Two rails under a cabinet's deck carry a robot arm. Each spans from the front to the rear rail of a welded 304 frame, whose inner faces are 780 mm apart.

Measured from the front inner face:
- The arm's steel base stands on the 3 mm deck above. It has M12 threads at 645 and 760 mm, on the rail's centre line.
- Screws can only be put in from inside the cabinet, below.
- Per rail, the arm applies a tipping moment of up to 525 N m at those screws, and 500 N of weight at about 710 mm.

The frame's members are 40 mm high and the deck lies flush on them. The hall is dry, at 0 to 40 °C. We build 60 of these rails a year.

A closed tube suits the tipping load and matches the frame's 40 mm height, but the screws must be reached through it. So each screw has two holes: 13.5 mm in the upper wall, where the M12 head bears, and 21 mm in the lower wall, which lets the 18 mm head and its key pass.

Those holes make the weakest section, at the front screw. The moment there is 525 x 645 / 780 = 434 N m, and weight adds about 29 N m. The drilled 40 x 40 x 3 mm tube keeps about 2.8 cm³, which gives 165 MPa with pinned ends. The yield of 304 is about 210 MPa, so it holds at the peak, with a modest margin. The welded ends help.

The rail is sawn to 780 mm and drilled from both sides.

The part in build123d (millimetres):

```python
"""Arm rail.

The origin is the middle of the tube; X points to the rear and Z up, so the front rail's inner face lies at X = -390.
BASE_BOLT_YS is measured from the cabinet's front, 60 mm ahead of that face.
"""

import math
from build123d import *

CLEAR = {3: 3.4, 4: 4.5, 5: 5.5, 6: 6.6, 8: 9, 10: 11, 12: 13.5}
SOCKET_HEAD = {3: (5.5, 2.5), 4: (7, 3), 5: (8.5, 4), 6: (10, 5), 8: (13, 6), 10: (16, 8), 12: (18, 10)}  # ISO 4762: head, key
CAB_D = 900
PANEL_D = 20
TUBE = 40
TUBE_WALL = 3
TUBE_R = 5
FRAME_D = CAB_D - 2 * PANEL_D
BASE_BOLT_YS = (705, 820)
PX = (1, 0, 0)
PY = (0, 1, 0)
DOWN = (0, 0, -1)


def facing(point, way, x=None):
    """A place at point whose Z looks along way."""
    return Plane(origin=point, z_dir=way, x_dir=x or (PY if abs(way[0]) > 0.9 else PX)).location


def outline(corners):
    """A face through corners (x, y); a third number rounds that corner, or chamfers it if negative."""
    spots, runs = [Vector(c[0], c[1]) for c in corners], []
    for k, (p, c) in enumerate(zip(spots, corners)):
        u, v, size = (spots[k - 1] - p).normalized(), (spots[(k + 1) % len(spots)] - p).normalized(), c[2] if len(c) > 2 else 0
        half = math.radians(u.get_angle(v)) / 2
        back = size / math.tan(half) if size > 0 else -size
        runs.append((p + u * back, p + (u + v).normalized() * (size / math.sin(half) - size), p + v * back, size))
    edges = []
    for (a, middle, b, size), following in zip(runs, runs[1:] + runs[:1]):
        if size:
            edges.append(Edge.make_three_point_arc(a, middle, b) if size > 0 else Edge.make_line(a, b))
        if (following[0] - b).length > 1e-6:
            edges.append(Edge.make_line(b, following[0]))
    face = Face(Wire(edges))
    return face if face.normal_at().Z > 0 else -face


def along_x(section, start, end, mode=Mode.ADD):
    """Extrudes a (y, z) section from x = start to x = end."""
    extrude(section.moved(Plane.YZ.offset(start).location), end - start, dir=PX, mode=mode)


def turned(corners, mode=Mode.ADD):
    """Revolves the profile (r, z) about Z, at each of the current places."""
    add(Solid.revolve(outline(corners).moved(Plane.XZ.location), 360, Axis.Z), mode=mode)


def on_face(z, spots):
    return Locations(*[(x, y, z) for x, y in spots])


def under_face(z, spots):
    return Locations(*[facing((x, y, z), DOWN) for x, y in spots])


def hole(d, depth, lead=0):
    mouth = [(d / 2 + lead, 0), (d / 2, -lead)] if lead else [(d / 2, 0)]
    turned([(0, 0), *mouth, (d / 2, -depth), (0, -depth)], Mode.SUBTRACT)


def rectangle(x0, x1, y0, y1, corner=0):
    return outline([(x0, y0, corner), (x1, y0, corner), (x1, y1, corner), (x0, y1, corner)])


def tube(length, w=TUBE, h=TUBE, wall=TUBE_WALL, r=TUBE_R):
    """A length of hollow section along X, about its middle."""
    along_x(rectangle(-w / 2, w / 2, -h / 2, h / 2, r), -length / 2, length / 2)
    along_x(rectangle(wall - w / 2, w / 2 - wall, wall - h / 2, h / 2 - wall, r - wall), -length / 2, length / 2, Mode.SUBTRACT)


screw = 12
ys = BASE_BOLT_YS

with BuildPart() as rail:
    tube(FRAME_D - 2 * TUBE)
    with on_face(TUBE / 2, [(y - CAB_D / 2, 0) for y in ys]):
        hole(CLEAR[screw], TUBE_WALL)
    with under_face(-TUBE / 2, [(y - CAB_D / 2, 0) for y in ys]):
        hole(SOCKET_HEAD[screw][0] + 3, TUBE_WALL)

result = rail.part
```
